The spray tank of a farm drone is refilled every few minutes by an operator in wet gloves, and its lid must open and shut by hand yet never shake loose in flight. With the top of the filler neck as datum, the neck is 116 mm outside, and two opposite round pegs of 10 mm diameter stand 5 mm out from it, centred 10 mm down. The tank's roof lies 26 mm down. A foam ring, 118 mm outside, 95 mm inside and 5 mm thick, has to stay in the lid and be pressed to 3.4 mm on the neck; sloshing chemicals, sun and dirt act on it, the tank vents elsewhere, and 2,000 are made yearly.

The pegs call for a bayonet. A turn of 16° shuts it clockwise, which a gloved hand does without letting go. A screw thread would take several grips and clog with dried powder.

The skirt is 26 mm deep with a 117 mm bore, so it slips over the neck and grips the 118 mm foam ring by its edge. Two slots go right through the skirt, because the pegs reach beyond it, and dirt can be rinsed out. Each slot has a ramp that presses the ring, then a ridge 0.6 mm high. The strip of skirt under the slot is free at one end and springs as the peg passes, and the foam's push keeps the peg behind the ridge.

Sixteen ribs outside give grip. Polypropylene resists the liquids and stands the repeated flexing. Plain grades turn brittle in the sun and the strips would crack, so it must be a UV-stabilised one. It is injection moulded, with slides for the slots.

CAD program (CadQuery, mm):

```python
"""Tank cap. From the face that presses the seal."""

import math
import cadquery as cq

DRAFT = 1  # mouldings
NECK_D = 116
BAYONET_D = 10
BAYONET_DOWN = 10
CAP_SKIRT = 26
CAP_GAP = 3.4


def tan(degrees):
    return math.tan(math.radians(degrees))


def bayonet_slot():
    """It has a ramp and a detent on a springy finger; the cap shuts clockwise."""
    under = -CAP_GAP - BAYONET_DOWN - BAYONET_D / 2
    over, rim = under + BAYONET_D + 1.5, -CAP_SKIRT - 1
    slot = [(5.5, over), (5.5, under), (-2.5, under), (-4.5, under + 0.6), (-10.3, under - 1), (-10.3, rim), (-23.5, rim), (-23.5, over)]
    return (
        cq.Workplane("XZ")
        .workplane(offset=NECK_D / 2 - 8)
        .polyline(slot)
        .close()
        .extrude(NECK_D / 2 + 8)
        .edges("|Y and (>X or >Z)")
        .fillet(3)
    )


r = NECK_D / 2 + 0.5
cap = (
    cq.Workplane("XZ")
    .polyline([(0, 0), (r, 0), (r + CAP_SKIRT * tan(0.55), -CAP_SKIRT), (r + 3.5, -CAP_SKIRT), (r + 3, 3), (0, 3)])
    .close()
    .revolve(360, (0, 0), (0, 1))
    .faces(">Z")
    .edges()
    .fillet(3)
)

grip = (
    cq.Workplane("XY", origin=(r + 3.5, 0, -CAP_SKIRT))
    .placeSketch(cq.Sketch().rect(4, 4).vertices().fillet(1))
    .extrude(CAP_SKIRT - 2, taper=DRAFT)
)
for half in (0, 180):
    for k in range(-4, 4):
        cap = cap.union(grip.rotate((0, 0, 0), (0, 0, 1), half + 18 * k))

slot = bayonet_slot()
for turn in (0, 180):
    cap = cap.cut(slot.rotate((0, 0, 0), (0, 0, 1), turn))

result = cap
```
